The main case of a quarter-turn valve actuator, 3,000 a year, hosed down, within 220 mm square from above. Datum: output axis x = y = 0, worm axis z = 0.

- Valve yoke at z = -50: recess 55 × 3 mm, four 9 mm holes on 70 mm at 45 degrees.
- Output shaft, 34.96 mm, entering from below with a 2 mm O-ring in a 32 mm groove at z = -46; its 39 × 12 mm bush hangs below z = -30.
- Worm along y at x = 40: two 32 × 10 mm bearings, outer faces at y = -51.5 and 64. Thrust 5 kN, 8.4 in a stall.
- Motor 60 × 90 mm along y at x = -46.4, on a plate at y = -52.
- Switch deck, 70 × 101 mm, at z = 28.
- Two M8 stop screws from behind, x = ±20.5, z = -24.5.
- Eight-pole terminals beside the worm, two M16 × 1.5 cable entries behind.
- Second gear's 4 mm axle, along y at x = 9.6, z = 0, pressed 10 mm into the case from y = -52.
- M4 earth screw in the terminal room, y = -43, z = 23.
- M4 screw behind, x = -42, z = 4.5, for the clip that holds the hand override's hex key.

Gears, switches and terminals each need their own gasketed cover.

So many seats in one light case, 3,000 times a year, call for die-cast A380 with a powder coat, masked where it is machined. The three rooms open to the front, the top and the side, so cores can draw straight out. Outer walls are about 4 mm, with 1.2 to 2.5 degrees of draft on most faces.

The worm's bearings share one 32 mm bore, cut from the front in a single pass, so they are in line. It ends at a 28 mm relief. The shoulder left there takes a stall at 8.4 kN / 188 mm² = 45 MPa.

The output bore is 35.2 mm and squeezes the O-ring by a fifth. Its mouth opens at 18 degrees to 36.8 mm, wider than the ring's 36, so the ring slides in uncut. The bush goes in from above it.

Below, a 54.94 mm spigot, 2.5 mm high, centres the case on the yoke. Pockets in the back core out heavy places.

The model, in CadQuery:

```python
"""Housing."""

import cadquery as cq
from math import cos, radians, sin, tan

PITCH = {2: 0.4, 2.5: 0.45, 3: 0.5, 4: 0.7, 5: 0.8, 6: 1, 8: 1.25, 16: 1.5}
THREAD = {"stud": 10, "disc": 7.5, "cover": 10.5, "plate": 10.5, "deck": 12.5, "pad": 14, "earth": 9, "tab": 5, "bezel": 6, "dial": 8.5, "clip": 8}  # depths
TIGHT = 0.02
CENTRE = [(0, 0)]


def polar(r, angle, x=0):
    return (x + r * cos(radians(angle)), r * sin(radians(angle)))


def bolt_circle(d, count, start=0, x=0):
    return [polar(d / 2, start + 360 * k / count, x) for k in range(count)]


def corners(w, h, x=0, y=0):
    return [(x + i * w / 2, y + j * h / 2) for i, j in ((-1, -1), (1, -1), (1, 1), (-1, 1))]


F07_CIRCLE = 70
F07 = bolt_circle(F07_CIRCLE, 4, 45)
SPIGOT_D = 55
PILOT_H = 2.5
SLIP = 0.06
WALL = 4
DRAFT = 2.5
LONG_DRAFT = 1.2
LUG_R = 6
PAD_Z, PAD_W, PAD_BACK, FLOOR_Z, REAR_Y = -50, 84, 58, -30, 61
GEAR_Y, BULKHEAD_Y, SHELF_Y = -68, -52, -38
BULKHEAD, PIER, SUMP = ((28, -47), (85, 20, 4)), ((4, 53), (36, 20, 5)), ((53, 6), (7.5, 85, 3))
BULKHEAD_POCKETS, LEDGE = [((23, -2.5), (68, 52, 4)), ((54, -27), (8, 18, 3))], ((10, 22), (50, 18, 3))
BACK_POCKETS = ((0, REAR_Y, -21, 22, 20, 12), (4, REAR_Y, -1, 27, 26, 13), (4, REAR_Y, 16, 24, 18, 7.5), (55.5, REAR_Y, -28, 6.5, 22, 4),
                (67, 70, -36, 8, 9, 4), (67, 70, 36, 8, 9, 4))
BARREL_X, BARREL_R, WAIST_Z, FLARE_X, END_X, END_Z = -39, 45, 34, 42, 77.5, 43
GEAR_SCREWS = [(x, s * z) for x, z in ((-76, 24), (-16, 35), (END_X - LUG_R, END_Z - LUG_R)) for s in (-1, 1)]
TOP_X = 11.5
TOP_Y = 3
TOP_Z = 49.5
TOP_W = 107
TOP_L = 116
TOP_SCREWS = corners(TOP_W - 2 * LUG_R, TOP_L - 2 * LUG_R)
TERM_X = 90
TERM_Y = 3
TERM_W = 132
TERM_L = 84
TERM_ARCH = 4
TERM_SCREWS = corners(TERM_W - 2 * LUG_R, TERM_L - 2 * LUG_R)
PARTITION_X, WIRE_HOLE, WIRE_HOLE_D = 63, (30, 30), 14
ENTRIES, ENTRY_Y, ENTRY_SPOT = [(77, -16), (77, 16)], 68.8, 23  # M16 x 1.5 cable entries
WRENCH_Z = 16
P_CLIP_W = 10
P_CLIP_REACH = 11.5
P_CLIP_X = -42
P_CLIP_Y = 69
P_CLIP_Z = WRENCH_Z - P_CLIP_REACH
MODULE = 0.8
PINION = 12
WHEEL = 58
DRIVE_GEAR = 64
WORM_MODULE = 2
WORM_TEETH = 28
WORM_D = 24
WORM_X = (WORM_D + WORM_MODULE * WORM_TEETH) / 2
SECOND_X = WORM_X - MODULE * (PINION + DRIVE_GEAR) / 2
FIRST_X = SECOND_X - MODULE * (PINION + WHEEL) / 2
MOTOR_X = FIRST_X - MODULE * (PINION + WHEEL) / 2
AXLE_D = 4
BEARING_D = 32
BEARING_T = 10
BEARING_Y = 54
RELIEF_D = 28
PLUG_Y = 71
MOTOR_D = 60
PLATE_END = 58
PLATE_SCREWS = corners(38, 44, 23)
PLATE_DOWEL = [(23, -21)]
SECTOR_LOW = -28.5
DOG_T = 8
STOP_X = 20.5
STOPS, STOP_BOSS_Y = [(x, SECTOR_LOW + DOG_T / 2) for x in (-STOP_X, STOP_X)], 45
FOOT_BORE = 35.2
FOOT_BUSH_D = 39
FOOT_BUSH_L = 12
LEAD_IN_L, LEAD_IN_ANGLE, LEAD_IN_R = 2.5, 18, 2  # ISO 3601-2 lead-in for the O-ring, rounded into the bore
LEAD_IN_Z, LEAD_IN_D = PAD_Z - PILOT_H, FOOT_BORE + 2 * LEAD_IN_L * tan(radians(LEAD_IN_ANGLE))
DECK_Z = 28
DECK_SCREWS, DECK_DOWELS, DOWEL_D, DOWEL_DEEP = corners(24, 92, 4, TOP_Y), [(28, -43), (3, 48)], 4, 7.5
POLE_PITCH = 8
STRIP_Y = 8
STRIP_Z = -8
STRIP_SCREWS, EARTH = [(STRIP_Y + s * 3 * POLE_PITCH, STRIP_Z) for s in (-1, 1)], (-43, 23)
EARTH_SPOT = 10
EARTH_X = PARTITION_X - 0.3


def level(z, x=0, y=0):
    return cq.Plane((x, y, z), (1, 0, 0), (0, 0, 1))


def under(z, x=0, y=0):
    return cq.Plane((x, y, z), (1, 0, 0), (0, 0, -1))


def front(y, x=0, z=0):
    return cq.Plane((x, y, z), (1, 0, 0), (0, -1, 0))


def rear(y, x=0, z=0):
    return cq.Plane((x, y, z), (1, 0, 0), (0, 1, 0))


def right(x, y=0, z=0):
    return cq.Plane((x, y, z), (0, 1, 0), (1, 0, 0))


def left(x, y=0, z=0):
    return cq.Plane((x, y, z), (0, 1, 0), (-1, 0, 0))


def rounds(plane, places, d, length):
    return cq.Workplane(plane).pushPoints(places).circle(d / 2).extrude(length)


def holes(plane, places, d, depth):
    return rounds(plane, places, d, -depth)


def tapped(plane, places, m, depth):
    """Blind threads, drilled two pitches deeper."""
    return holes(plane, places, m, depth).union(holes(plane, places, m - PITCH[m], depth + 2 * PITCH[m]))


def drafted(plane, sketch, length, angle=DRAFT, edge=0):
    """An extrusion that narrows away from its plane, with its far edge rounded."""
    lump = cq.Workplane("XY").placeSketch(sketch).extrude(length, taper=angle)
    if edge:
        lump = lump.faces(">Z").edges().fillet(edge)
    return cq.Workplane(obj=lump.val().moved(plane.location))


def polygon(points):
    return cq.Sketch().face(cq.Wire.makePolygon([cq.Vector(x, y, 0) for x, y in points], close=True))


def oblong(w, h, r, arch=0):
    """A rectangle with round corners; arch bows its two long sides."""
    if arch:
        outline = cq.Sketch().face(
            cq.Workplane("XY")
            .moveTo(-w / 2, -h / 2)
            .threePointArc((0, -h / 2 - arch), (w / 2, -h / 2))
            .lineTo(w / 2, h / 2)
            .threePointArc((0, h / 2 + arch), (-w / 2, h / 2))
            .close()
            .val()
        )
    else:
        outline = cq.Sketch().rect(w, h)
    return outline.vertices().fillet(r)


def disc(d):
    return cq.Sketch().circle(d / 2)


def waist_outline(inset=0):
    """The gear case to the right of the motor barrel."""
    low, high, flare = WAIST_Z - inset, END_Z - inset, FLARE_X + inset * tan(radians(22.5))
    half = [(BARREL_X, low), (flare, low), (flare + high - low, high), (END_X - inset, high)]
    return polygon([(x, -z) for x, z in half] + half[::-1]).vertices(">X").fillet(LUG_R - inset)


def gear_room():
    """Gear chamber and motor barrel, open to the front."""
    deep, long = BULKHEAD_Y - GEAR_Y, REAR_Y - WALL - GEAR_Y
    room = (
        drafted(rear(GEAR_Y, BARREL_X), disc(2 * (BARREL_R - WALL)), long, LONG_DRAFT, 3)
        .cut(drafted(front(REAR_Y, 15), oblong(100, 100, 5), REAR_Y + PAD_W / 2 + 0.5, LONG_DRAFT))  # leaves the floor over the pad
        .union(drafted(rear(GEAR_Y), waist_outline(WALL), deep))
        .cut(drafted(front(BULKHEAD_Y, PLATE_END + 11.5), oblong(20, 2 * END_Z, 1), deep - 7.5, edge=1.5))  # wall of the terminal box
        .union(drafted(rear(BULKHEAD_Y, MOTOR_X), disc(MOTOR_D + 3), 14))
    )
    for (at, size), depth in zip(BULKHEAD_POCKETS, (10, 9.5)):
        room = room.union(drafted(rear(BULKHEAD_Y, *at), oblong(*size), depth, edge=1.5))
    room = room.cut(drafted(front(SHELF_Y, *LEDGE[0]), oblong(*LEDGE[1]), 9.5))  # takes the deck's screws
    room = room.cut(drafted(front(SHELF_Y, PLATE_END), oblong(16, 28, 3), SHELF_Y - BULKHEAD_Y))  # ties the bearing's boss to the wall
    for (x, z), d in (((SECOND_X, 0), 12), ((WORM_X, 0), BEARING_D + 8), *((at, 11) for at in PLATE_SCREWS), (*PLATE_DOWEL, 10)):
        room = room.cut(drafted(front(SHELF_Y, x, z), disc(d), SHELF_Y - BULKHEAD_Y))
    for x, z in GEAR_SCREWS[:2]:
        room = room.cut(drafted(front(REAR_Y, x, z), disc(14.5), REAR_Y - GEAR_Y, LONG_DRAFT))
    room = room.cut(drafted(front(REAR_Y, BARREL_X, BARREL_R - WALL), disc(19), TOP_L, LONG_DRAFT))  # rib under the top cover's screws
    for x, z in GEAR_SCREWS[2:]:
        room = room.cut(drafted(front(SHELF_Y, x, z), disc(2 * LUG_R - 0.5), SHELF_Y - GEAR_Y, LONG_DRAFT))
    return room


def wheel_room():
    """Room for worm, wheel and switches, open to the top."""
    deep, shelf = TOP_Z - FLOOR_Z, DECK_Z - FLOOR_Z
    room = drafted(under(TOP_Z, TOP_X, TOP_Y + 1), oblong(TOP_W - 10, TOP_L - 10, 4), deep, LONG_DRAFT, 1.5)
    room = room.union(drafted(under(FLOOR_Z, *SUMP[0]), oblong(*SUMP[1]), 8, edge=1.5))
    for x, y in TOP_SCREWS:
        room = room.cut(drafted(level(FLOOR_Z, TOP_X + x, TOP_Y + y), disc(2 * LUG_R), deep, 0.8))
    for at, size in (BULKHEAD, PIER):  # they carry the deck
        room = room.cut(drafted(level(FLOOR_Z, *at), oblong(*size), shelf, LONG_DRAFT))
    for x, z in STOPS:
        room = room.cut(drafted(level(FLOOR_Z, x, STOP_BOSS_Y + 10), oblong(16, 20, 2), z + 8 - FLOOR_Z))
    return room


def terminal_room():
    deep = TERM_X - PARTITION_X
    room = drafted(left(TERM_X, TERM_Y), oblong(TERM_W - 10, TERM_L - 2 * WALL, 4, TERM_ARCH), deep, edge=1.5)
    for y, z in TERM_SCREWS:
        room = room.cut(drafted(right(PARTITION_X, TERM_Y + y, z), disc(2 * LUG_R - 1.5), deep, LONG_DRAFT))
    room = room.union(drafted(left(PARTITION_X + 2, REAR_Y - 5), oblong(5, 32, 2), 5, edge=1))  # cores out the wall beside the rear bearing
    return room.union(drafted(left(PARTITION_X, *WIRE_HOLE), disc(WIRE_HOLE_D), 5, 5))


def housing_outside():
    long, case = REAR_Y - GEAR_Y, BULKHEAD_Y - GEAR_Y
    pad_l, pad_y, pad_h = PAD_BACK + PAD_W / 2, (PAD_BACK - PAD_W / 2) / 2, -WAIST_Z - PAD_Z
    pilot_h, box = PILOT_H - WAIST_Z - PAD_Z, oblong(TERM_W + 1, TERM_L + 1, LUG_R + 0.5, TERM_ARCH)
    # draft where it stands out behind the gear case
    behind = cq.Workplane(right(PARTITION_X - WALL, REAR_Y).rotated((0, -DRAFT, 0))).rect(200, 200).extrude(-2 * WALL)
    box_floor = drafted(left(PARTITION_X, TERM_Y), box, WALL, 30).cut(behind)

    housing = drafted(rear(GEAR_Y), waist_outline(), long, 0)
    housing = housing.union(drafted(rear(GEAR_Y, BARREL_X), disc(2 * BARREL_R), long, LONG_DRAFT, 5))
    for x, z in GEAR_SCREWS[:4]:
        housing = housing.union(drafted(rear(GEAR_Y, x, z), disc(2 * LUG_R), case, edge=2))
    housing = (
        housing
        .union(drafted(level(WAIST_Z, TOP_X, TOP_Y), oblong(TOP_W + 0.6, TOP_L + 0.6, LUG_R), TOP_Z - WAIST_Z, LONG_DRAFT))
        .union(drafted(right(PARTITION_X, TERM_Y), box, TERM_X - PARTITION_X, LONG_DRAFT))
        .union(box_floor)
        .union(drafted(under(-WAIST_Z, 0, pad_y), oblong(PAD_W + 1.5, pad_l + 1.5, 8), pad_h))  # ISO 5211 F07 pad
        .cut(drafted(level(PAD_Z, 4.5, pad_y), oblong(PAD_W - 17, pad_l - 2 * WALL, 4), pad_h, edge=1.5))
        .cut(drafted(level(PAD_Z, 0, pad_y), oblong(PAD_W - 9, pad_l - 2 * WALL - 1, 4), 5.5, edge=1.5))
        .union(drafted(under(-WAIST_Z), disc(FOOT_BUSH_D + 9), pilot_h))
    )
    for x, y in F07:
        housing = housing.union(drafted(under(-WAIST_Z, x, y), disc(17), pad_h))
    for angle in (45, 135):
        rib = drafted(under(-WAIST_Z), oblong(F07_CIRCLE, 6, 1), pad_h)
        land = drafted(under(-WAIST_Z), oblong(SPIGOT_D + 3, 8, 1), pilot_h)  # the spigot's four lands
        housing = housing.union(rib.rotate((0, 0, 0), (0, 0, 1), angle))
        housing = housing.union(land.rotate((0, 0, 0), (0, 0, 1), angle))
    housing = housing.union(drafted(rear(REAR_Y, P_CLIP_X, P_CLIP_Z), disc(P_CLIP_W + 1), P_CLIP_Y - REAR_Y))
    housing = housing.union(drafted(rear(REAR_Y, WORM_X), disc(BEARING_D + 10), PLUG_Y - REAR_Y, edge=1))
    for x, y, z, w, h, depth in BACK_POCKETS:
        housing = housing.cut(drafted(front(y, x, z), oblong(w, h, 3), depth, edge=1.5))
    return housing


housing = housing_outside()
for room in (gear_room(), wheel_room(), terminal_room()):
    housing = housing.cut(room)
housing = (
    housing
    .cut(tapped(front(GEAR_Y), GEAR_SCREWS, 5, THREAD["cover"]))
    .cut(tapped(front(BULKHEAD_Y), PLATE_SCREWS, 5, THREAD["plate"]))
    .cut(holes(front(BULKHEAD_Y, SECOND_X), CENTRE, AXLE_D - TIGHT, 20))
    .cut(holes(front(BULKHEAD_Y, WORM_X), CENTRE, BEARING_D, BEARING_Y + BEARING_T - BULKHEAD_Y + 0.1))
    .cut(holes(rear(PLUG_Y, WORM_X), CENTRE, RELIEF_D, BEARING_T))
    .cut(tapped(level(TOP_Z, TOP_X, TOP_Y), TOP_SCREWS, 5, THREAD["cover"]))
    .cut(tapped(level(DECK_Z), DECK_SCREWS, 5, THREAD["deck"]))
)
for plane, places in ((level(DECK_Z), DECK_DOWELS), (front(BULKHEAD_Y), PLATE_DOWEL)):
    housing = housing.cut(holes(plane, places, DOWEL_D - TIGHT, DOWEL_DEEP))
    housing = housing.cut(holes(plane, places, DOWEL_D - 0.2, DOWEL_DEEP + 1))
housing = housing.cut(holes(level(FLOOR_Z), CENTRE, FOOT_BUSH_D, FOOT_BUSH_L))

bore = polygon([(0, LEAD_IN_Z), (LEAD_IN_D / 2, LEAD_IN_Z), (FOOT_BORE / 2, LEAD_IN_Z + LEAD_IN_L), (FOOT_BORE / 2, FLOOR_Z), (0, FLOOR_Z)])
bore = bore.vertices(">>Y[1]").fillet(LEAD_IN_R)
housing = housing.cut(cq.Workplane("XZ").placeSketch(bore).revolve(360, (0, 0, 0), (0, 1, 0)))

ring = cq.Workplane(under(PAD_Z)).circle(F07_CIRCLE / 2).circle((SPIGOT_D - SLIP) / 2).extrude(PILOT_H)
housing = (
    housing
    .cut(ring)
    .cut(tapped(under(PAD_Z), F07, 8, THREAD["pad"]))
    .cut(tapped(right(TERM_X, TERM_Y), TERM_SCREWS, 5, THREAD["cover"]))
    .cut(holes(right(PARTITION_X), STRIP_SCREWS, 2.5, 8))
    .cut(tapped(right(PARTITION_X), [EARTH], 4, THREAD["earth"]))
    .cut(holes(right(PARTITION_X), [EARTH], EARTH_SPOT, PARTITION_X - EARTH_X))
    .cut(tapped(rear(P_CLIP_Y, P_CLIP_X, P_CLIP_Z), CENTRE, 4, THREAD["clip"]))
)
for x, z in STOPS:
    housing = housing.cut(holes(rear(REAR_Y, x, z), CENTRE, 8, REAR_Y - STOP_BOSS_Y + 4))
for x, z in ENTRIES:
    housing = housing.cut(holes(rear(ENTRY_Y, x, z), CENTRE, 16, 8))
    housing = housing.cut(rounds(rear(ENTRY_Y, x, z), CENTRE, ENTRY_SPOT, 2))

result = housing
```
